- Holds the two switches that tell a vehicle's lift controller that the lift is low or high.
- Datum: lift axis, and the top of the lift's base plate as z 0; mm.
- Switches: inductive, M8 x 1, 60 long, 2 mm range, pointing along +x at y 0. One tip at x -79, z 77; the other at x -64, z 58. Each stands 1 mm off a round steel nut that rises past it.
- Base plate: two M5 threads at x -145 and -131, y 0.
- A gear turns about the axis with 107 mm radius, z 4 to 16. A second gear comes to y -13 beside the threads.
- A motor plate reaches y -12 from z 23 up. The moving platform's edge is at x -104.
- Load: a 20 N tug on a switch lead.
- 600 a year.

Both switches point the same way and the base offers two threads in line, so one bent angle does it: S235, 3 mm thick, 20 mm wide, laser-cut with a single bend.

The upright's front face stands at x -112. That is 5 mm behind the gear and 8 mm from the platform. At 20 mm wide it stays 2 mm clear of the motor plate and 3 mm of the second gear. The foot runs back to x -152 under both screws.

The switches screw into M8 x 1 threads cut in the sheet, at z 77 and 58. Three turns are enough to set the 1 mm gap, and each switch's own nut locks it.

A 20 N tug at the upper switch gives 1,540 N·mm over 30 mm³, or 51 MPa, and moves it about 0.5 mm: 0.3 mm as the upright bends, and 0.2 mm as the foot lifts between the bend and the front screw. With the 1 mm gap that makes 1.5 mm, which stays inside the 2 mm range.

CAD program (build123d, mm):

```python
"""Sensor bracket. The origin is on the lift axis, 40 below the top of the base plate, so each z here is 40 more than in the brief."""

from collections import namedtuple
from build123d import *

UP = (0, 0, 1)
Thread = namedtuple("Thread", "pitch clear cap sunk button key nut")
METRIC = {
    3: Thread(0.5, 3.4, 5.5, 6.72, 5.7, 2, 5.5),
    4: Thread(0.7, 4.5, 7, 8.96, 7.6, 2.5, 7),
    5: Thread(0.8, 5.5, 8.5, 11.2, 9.5, 3, 8),
    6: Thread(1, 6.6, 10, 13.44, 10.5, 4, 10),
    8: Thread(1.25, 9, 13, 17.92, 14, 5, 13),
}
FLOOR_Z, FLOOR_T = 20, 8
FLOOR_TOP = FLOOR_Z + FLOOR_T
BASE_T = 12
BASE_TOP = FLOOR_TOP + BASE_T
NUT_D = 126
NUT_FLANGE_D = 156
SENSOR_D = 8
SENSOR_GAP = 1
FLAG_X, FLAG_W, FLAG_T, FLAG_FOOT, FLAG_TOP, FLAG_SCREWS = -112, 20, 3, -152, 128, [(-145, 0), (-131, 0)]
SENSORS = [(-NUT_FLANGE_D / 2 - SENSOR_GAP, 117), (-NUT_D / 2 - SENSOR_GAP, 98)]  # tip and height; they switch at a lift of 3 and of 16


def frame(origin, z_dir=UP, x_dir=None):
    return Location(Plane(origin, x_dir or ((0, 1, 0) if abs(z_dir[0]) > 0.99 else Plane.XY.x_dir), z_dir))


def level(points, z):
    return [(x, y, z) for x, y in points]


Fold = namedtuple("Fold", "plane points radii t width")  # bent sheet: middle line and inside radii, in a plane at one edge


def middle_line(fold):
    with BuildLine() as line:
        FilletPolyline(*fold.points, radius=[r + fold.t / 2 for r in fold.radii])
    return line.wire()


def fold_section(fold):
    line = middle_line(fold)
    a, b = (line.offset_2d(fold.t / 2, side=side, closed=False) for side in (Side.LEFT, Side.RIGHT))
    ends = [Line(p, min((b @ 0, b @ 1), key=lambda q: (q - p).length), mode=Mode.PRIVATE) for p in (a @ 0, a @ 1)]
    return fold.plane * Face(Wire([*a.edges(), *b.edges(), *(e.edge() for e in ends)]))


def sheet(fold):
    extrude(fold_section(fold), fold.width, dir=fold.plane.z_dir)


def drilled(places, d, depth):
    with Locations(*places):
        Cylinder(d / 2, 2 * depth, mode=Mode.SUBTRACT)


FLAG = Fold(Plane.XZ.offset(-FLAG_W / 2), [(FLAG_FOOT, BASE_TOP + FLAG_T / 2), (FLAG_X - FLAG_T / 2, BASE_TOP + FLAG_T / 2), (FLAG_X - FLAG_T / 2, FLAG_TOP)], [FLAG_T], FLAG_T, FLAG_W)
FLAG_THREADS = [frame((FLAG_X, 0, z), (1, 0, 0)) for _, z in SENSORS]

with BuildPart() as part:
    sheet(FLAG)
    drilled(level(FLAG_SCREWS, BASE_TOP), METRIC[5].clear, FLAG_T)
    drilled(FLAG_THREADS, SENSOR_D, FLAG_T)

result = part.part
```
